When a spraying drone is packed, each folded arm swings in beside the next arm's joint. Something there has to catch it, stop it and hold it on a rough road.

Datum: the arm's axis at the joint's face; x outward, y sideways, z up.

- It mounts on an upright pad at y 27, 21 high, x −15 to 0, with M3 threads at x −5, z ±7. A casting gate may stand slightly proud near the pad's outer edge.
- The arriving arm ends in a horizontal round nose, radius 21 to 21.3, its axis at z 0. Parked, its end's centre is at x −12, y 55; it points outward, 48 degrees toward the pad, and carries a lamp 20 long, tapering to 30 across.
- A lug under the nose, down to z −23, meets this part near y 64 and ends the fold.
- It catches and frees by hand, under 15 N.
- 4,000 a year, outdoors.

A catch that works by itself has to spring, so I shape the part as an open C from one 3 mm band, 14 wide, moulded in glass-filled nylon. Two screws hold its straight back to the pad.

Below, the band turns out under the nose with a 15 mm radius and then rises gently toward its tip. The lip's inner face lies 23.5 below the axis at its lowest and 19.5 at its tip. The nose must push the tip down by about 1.5 to get in; then the tip rises again past the nose's middle and holds it. The same tip butts on the lug, which is the end stop. I expect about 5 N at the motor to free the arm, to be tested.

That parks the arm but does not hold it on a rough road. The arm weighs about 1.5 kg at the motor, so a sideways jolt of 5 / (1.5 × 9.81) = 0.34 g frees it, and 1 g pulls with 15 N, the most that a hand may need. A stiffer lip can't serve both, so I leave the road to a strap, and ask the drone's designer to supply one with each drone: polyester webbing, 25 mm wide and 3 m long, with a cam buckle. Before the drone travels, it is drawn tight by hand round all four folded arms, at the height of their tubes. It bends by about 10 degrees round the motor end of each arm, so 100 N in the strap presses that end inward with 2 × 100 × sin 5° = 17 N, more than the 15 N of 1 g; a harder jolt bends the strap further and tightens it. A ratchet could force the lug past the lip, so the strap has none.

The lip narrows to about 5 mm at its tip. A short horn curves out above. A 0.4 mm relief in the back clears the casting's gate, so that the rest sits flat.

CAD program (CadQuery, mm):

```python
"""Arm rest. Its x 0 runs through the screws, at x -5 from the joint's face; y and z are as in the brief. On the joint, the draft of the pad's face turns it 1.5 degrees about z."""

import math

import cadquery as cq

CLEAR = {3: 3.4, 4: 4.5, 5: 5.5, 6: 6.6}
PAD_Y = 27
REST_W = 14
REST_T = 3
REST_SCREW_Z = 7
REST_BACK, REST_FLAT = PAD_Y + REST_T / 2, 10  # the middle of its band, and half the height of its straight back
REST_HORN, REST_LIP = (14, 60), ((15, 90), (52, 23))  # the arcs above and below the back: radius, angle
REST_RELIEF = (3.3, 8.5, 0.4)  # in its back, over the casting gate on the pad: from x, half height, depth
REST_TIP_W, REST_TAPER_FROM = 4, 38  # the outline that trims the lip: its width 3 mm beyond the end of the band's middle line, and the y from which it narrows; it meets the lip's flanks near y 43


def on_arc(center, radius, angle):
    """The point of a circle at an angle, as (y, z)."""
    a = math.radians(angle)
    return center[0] + radius * math.cos(a), center[1] + radius * math.sin(a)


def rest_line():
    """The middle of its band, as (y, z), and the end of its lip."""
    radius, angle = REST_HORN
    horn = (REST_BACK + radius, REST_FLAT)
    line = (
        cq.Workplane("YZ")
        .moveTo(*on_arc(horn, radius, 180 - angle))
        .threePointArc(on_arc(horn, radius, 180 - angle / 2), (REST_BACK, REST_FLAT))
        .lineTo(REST_BACK, -REST_FLAT)
    )
    end, heading = (REST_BACK, -REST_FLAT), 180
    for radius, angle in REST_LIP:
        center = on_arc(end, -radius, heading)
        end = on_arc(center, radius, heading + angle)
        line = line.threePointArc(on_arc(center, radius, heading + angle / 2), end)
        heading += angle
    return line, end


def moulded_arm_rest():
    """A C that takes the arriving arm when the arms are folded. Its lip springs down under that arm's round nose, and rises past the middle, against the lug. On the road, a strap round all four arms holds them."""
    line, tip = rest_line()
    band = line.offset2D(REST_T / 2).extrude(REST_W / 2, both=True, taper=0.6)

    side, tip_y = REST_W / 2 + 1, tip[0] + REST_T
    seen_from_above = (
        cq.Workplane("XY")
        .polyline([
            (side, 0), (side, REST_TAPER_FROM), (REST_TIP_W / 2, tip_y),
            (-REST_TIP_W / 2, tip_y), (-side, REST_TAPER_FROM), (-side, 0),
        ])
        .close()
        .extrude(40, both=True)
    )

    start, half, depth = REST_RELIEF
    length = REST_W / 2
    draft = 2 * length * math.tan(math.radians(1))
    relief = (
        cq.Workplane("YZ", origin=(start, PAD_Y + (depth - 1) / 2, 0))
        .rect(depth + 1, 2 * half)
        .workplane(offset=length)
        .rect(depth + 1 + draft, 2 * half + draft)
        .loft()
    )
    return band.intersect(seen_from_above).cut(relief)


screw_holes = (
    cq.Workplane("XZ", origin=(0, REST_BACK, 0))
    .pushPoints([(0, REST_SCREW_Z), (0, -REST_SCREW_Z)])
    .circle(CLEAR[3] / 2)
    .extrude(REST_T, both=True)
)

result = moulded_arm_rest().cut(screw_holes)
```
